This panel closes the steel chassis of a rack UPS behind its plastic bezels. Datum: middle of the panel's front face, u right and v up, in mm.

- Welded into a tray: floor at v -20.6, rising from u ±203.8 to v -18.2 at u ±208.5 and beyond; side walls at u ±216.8.
- The cover's roof, v 20.6 to 21.6, stops 14.3 behind the face between u ±207; the gap must be closed.
- A 4.3 kg battery pack slides through, 197 wide about u -104.5, v -19.6 to 13.8. Its face plate stops on the panel, with M3 screws at (-209.5, -12.6) and (7, 13.4).
- Bezels: M3 screws at (25, 11) and (87, -11); latches 14 and 18 wide that catch edges at u -212.5 and 212.5; two hooks that catch edges 7.2 apart about (1.1, 3.9); a 3.1 peg at (-209.5, 12.6).
- Grommets for 14 holes at (6, -10) and (88, 6).
- 7.5 l/s of air enters right of the pack.
- 4,000 a year.

Most of this panel is openings, so it is turret punched from 1 mm galvanised steel and then folded.

The battery opening is 198 mm wide, 0.5 mm clear each side, and ends 2.2 mm above the pack. Only a narrow strip is left over it, and the top flange turns that strip into a stiff angle.

The same flange lies flush with the cover's roof for 8 mm, drops one thickness over the next 6 and runs on for 5 mm under the cover's edge. That closes the gap without screws. Flanges at the foot and both sides, also 14 mm deep, give the spot welds their seats.

Air passes 105 square vents of 5 mm with 2 mm webs. They open 2,625 mm², so 7.5 l/s moves at 2.9 m/s.

The four M3 threads are clinched nuts, since 1 mm of sheet is too thin to tap. The latches and hooks catch the edges of plain slots.

The model, in FreeCAD:

```python
"""Front panel."""

import FreeCAD as App
import Part
from FreeCAD import Vector

W = 438
H = 43.2
T = 1
STEP_X = 203.8
STEP = 2.4
WALL_X = W / 2 - T - 0.2
FLANGE_X = 207
FLANGE = 14
JOGGLE, LAP = 6, 5  # the front flange steps down, and laps under the cover
RELIEF, RELIEF_DEEP = 1.5, 2.5
NUT_HOLE = 4.2
WELLS = [(25, 11), (87, -11)]
LATCH_U = 212.5
PEG = (-209.5, 12.6)
HOOK = (1.1, 3.9)
HOOK_SLOT = (8, 7.2)
LATCH_WIDE = {-1: 14, 1: 18}
LATCH_SLOT = 3.4
PACK_SCREWS = [(-209.5, -12.6), (7, 13.4)]
LEAD_HOLE = (6, -10)
DISPLAY_HOLE = (88, 6)
BIG_GROMMET = (14, 12)
PACK_X = 104.5
PACK_W = 197
PACK_PLAY = 0.5

YZ = App.Rotation(Vector(1, 1, 1), 120)
XZ = App.Rotation(Vector(1, 0, 0), 90)


def span(x, y, z):
    """A box between two values on each axis."""
    return Part.makeBox(
        abs(x[1] - x[0]), abs(y[1] - y[0]), abs(z[1] - z[0]), Vector(min(x), min(y), min(z))
    )


def window(u, v, wide, high):
    """A cutter for a rectangular hole through the sheet, centred on u, v."""
    return Part.makeBox(wide, high, T, Vector(u - wide / 2, v - high / 2, -T))


def folded(plane, points, start, end, t=T):
    """Sheet bent along a middle line, from start to end along the plane's normal."""
    line = [Vector(u, v, start) for u, v in points]
    ways = [(b - a).normalize() for a, b in zip(line, line[1:])]
    turns = list(zip(ways[:1] + ways, ways + ways[-1:]))
    mitres = [Vector(-(a + b).y, (a + b).x, 0) * (t / 2 / (1 + a.dot(b))) for a, b in turns]
    outline = [p + m for p, m in zip(line, mitres)] + [p - m for p, m in zip(line, mitres)][::-1]
    section = Part.Face(Part.makePolygon(outline + outline[:1]))
    sheet = section.extrude(Vector(0, 0, end - start))
    for p, m, (a, b) in list(zip(line, mitres, turns))[1:-1]:
        inward = m if a.cross(b).z > 0 else m * -1
        for corner, radius in ((p + inward, t), (p - inward, 2 * t)):
            middle = corner + Vector(0, 0, (end - start) / 2)
            edge = min(sheet.Edges, key=lambda e: e.CenterOfMass.distanceToPoint(middle))
            sheet = sheet.makeFillet(radius, [edge])
    sheet.Placement = App.Placement(Vector(0, 0, 0), plane)
    return sheet


top, low, end, bay = H / 2, T - H / 2, WALL_X - T, PACK_W / 2 + PACK_PLAY
foot = (18, STEP_X - 3)
lap = [
    (top - 3, -T / 2),
    (top - T / 2, -T / 2),
    (top - T / 2, JOGGLE - FLANGE),
    (top - 1.5 * T, -FLANGE),
    (top - 1.5 * T, -FLANGE - LAP),
]
panel = span((-end + 3, end - 3), (STEP + 1.2 + low - T, top - RELIEF_DEEP), (-T, 0))
parts = [
    span((bay - PACK_X, foot[0] - RELIEF), (low, low + 4), (-T, 0)),
    folded(YZ, lap, -FLANGE_X + 0.3, FLANGE_X - 0.3),
    folded(YZ, [(low + 3, -T / 2), (low + T / 2, -T / 2), (low + T / 2, -FLANGE)], *foot),
]
for side in (-1, 1):
    x = side * (end - T / 2)
    parts.append(folded(XZ, [(side * (end - 3), -T / 2), (x, -T / 2), (x, -FLANGE)], -16, 16))
panel = panel.multiFuse(parts).removeSplitter()
panel = panel.cut(span((-PACK_X - bay, bay - PACK_X), (low, 16), (-T, 0)))  # battery bay

holes = [window(*HOOK, *HOOK_SLOT)]
for side, wide in LATCH_WIDE.items():
    holes.append(window(side * (LATCH_U - LATCH_SLOT / 2), 0, LATCH_SLOT, wide + 0.2))
for u, columns in ((55.5, 7), (154.5, 14)):  # vents
    for i in range(columns):
        for j in range(5):
            holes.append(window(u + 7 * (i - (columns - 1) / 2), 7 * (j - 2), 5, 5))
for points, d in (
    (PACK_SCREWS + WELLS, NUT_HOLE),
    ([PEG], 3.6),
    ([LEAD_HOLE, DISPLAY_HOLE], BIG_GROMMET[0]),
):
    for u, v in points:
        holes.append(Part.makeCylinder(d / 2, T, Vector(u, v, -T)))
panel = panel.cut(holes).removeSplitter()

result = panel
Part.show(result)
```
